- Job: the driven wheel of a servo's third reduction, 3.5 to 1. It passes its torque to a steel pinion on the same axis.
- Datum: the wheel's axis, with z = 0 at its lower face.
- Driving pinion: steel, 10 teeth, module 0.4, 20 degrees, profile shift +0.4, centre distance 9.0 mm. Its teeth cover z = -0.35 to 2.4.
- Coaxial pinion: 12 teeth, module 0.5, profile shift +0.3, cut down to 6.4 mm across for 2.2 mm of its length. The wheel goes on there.
- Neighbours: the output wheel's face at z = -0.35, and the output shaft, 7 mm across, 11 mm from the axis.
- 0.41 N m at stall, both directions, with shocks; about 110 rpm; greased.
- 50,000 a year.

Tooth strength decides the material. At stall the force is 0.41 N m / 7 mm = 59 N. On a 2.2 mm face at module 0.4, with a form factor of 0.3, that is about 220 MPa. Free-cutting brass could yield, so the wheel is phosphor bronze, turned from bar, broached and hobbed.

It has 35 teeth with a profile shift of -0.4, which matches the pinion and keeps the 9.0 mm centres. The tips are 14.5 mm across and pass the output shaft with 0.26 mm to spare. The teeth are thinned by 0.06 mm for backlash.

The bore is a star that follows the cut-down pinion teeth, 0.03 mm tight on their tips and 0.1 mm free at their roots. Twelve flanks carry the torque, and the press only holds the wheel in place. A round press fit would have to carry the shocks by friction alone over 2.2 mm.

The model, in CadQuery:

```python
"""Wheel 3."""

import math
import cadquery as cq

PRESSURE_ANGLE, BACKLASH = 20, 0.06  # each stage's backlash comes off its wheel's teeth, and takes up the scatter of the moulded seats
STAGES = [(0.3, 10, 50, 0.4), (0.3, 11, 49, 0.5), (0.4, 10, 35, 0.4), (0.5, 12, 32, 0.3)]  # module, pinion, wheel, shift
PINIONS = [(module, pinion, shift) for module, pinion, wheel, shift in STAGES]  # on the motor and on gears 1, 2 and 3
WHEELS = [(module, wheel, -shift) for module, pinion, wheel, shift in STAGES]  # on gears 1, 2 and 3 and on the output
FACES = [1, 1.3, 2.2, 3.7]  # the wheels' widths
SPIGOT_D = [None, 3.7, 4.5, 6.4]  # the pinions' teeth are cut down to this and key into their wheels
PRESS = 0.03
KEY_ROOT_PLAY = 0.1


def polar(radius, degrees):
    return radius * math.cos(math.radians(degrees)), radius * math.sin(math.radians(degrees))


def tip_d(module, teeth, shift):
    return module * (teeth + 2 + 2 * shift)


def root_d(module, teeth, shift):
    return module * (teeth - 2.5 + 2 * shift)


def involute_outline(module, teeth, shift, backlash=0, root=None, tip=None):
    """Spur teeth, the first on +x; root and tip replace the usual diameters."""
    alpha = math.radians(PRESSURE_ANGLE)
    base = module * teeth / 2 * math.cos(alpha)
    foot, top = (root or root_d(module, teeth, shift)) / 2, (tip or tip_d(module, teeth, shift)) / 2

    def half(radius):
        roll = math.acos(min(base / radius, 1))
        at_pitch = (math.pi / 2 + 2 * shift * math.tan(alpha) - backlash / module) / teeth
        return math.degrees(at_pitch + math.tan(alpha) - alpha - math.tan(roll) + roll)

    start, pitch = max(base, foot), 360 / teeth
    middle = (start + top) / 2
    outline = cq.Workplane("XY").moveTo(*polar(foot, -half(start)))
    for k in range(teeth):
        angle = k * pitch
        if start > foot:
            outline = outline.lineTo(*polar(start, angle - half(start)))
        outline = (
            outline
            .threePointArc(polar(middle, angle - half(middle)), polar(top, angle - half(top)))
            .threePointArc(polar(top, angle), polar(top, angle + half(top)))
            .threePointArc(polar(middle, angle + half(middle)), polar(start, angle + half(start)))
        )
        if start > foot:
            outline = outline.lineTo(*polar(foot, angle + half(start)))
        outline = outline.threePointArc(
            polar(foot, angle + pitch / 2), polar(foot, angle + pitch - half(start))
        )
    return outline.close()


def key_outline(gear):
    """The star in the wheel of gear 1, 2 or 3 that its pinion's cut-down teeth are pressed into."""
    return involute_outline(*PINIONS[gear], root=root_d(*PINIONS[gear]) + KEY_ROOT_PLAY, tip=SPIGOT_D[gear] - PRESS)


wheel = involute_outline(*WHEELS[2], BACKLASH).extrude(FACES[2])
wheel = wheel.cut(key_outline(3).extrude(FACES[2]))

result = wheel
```
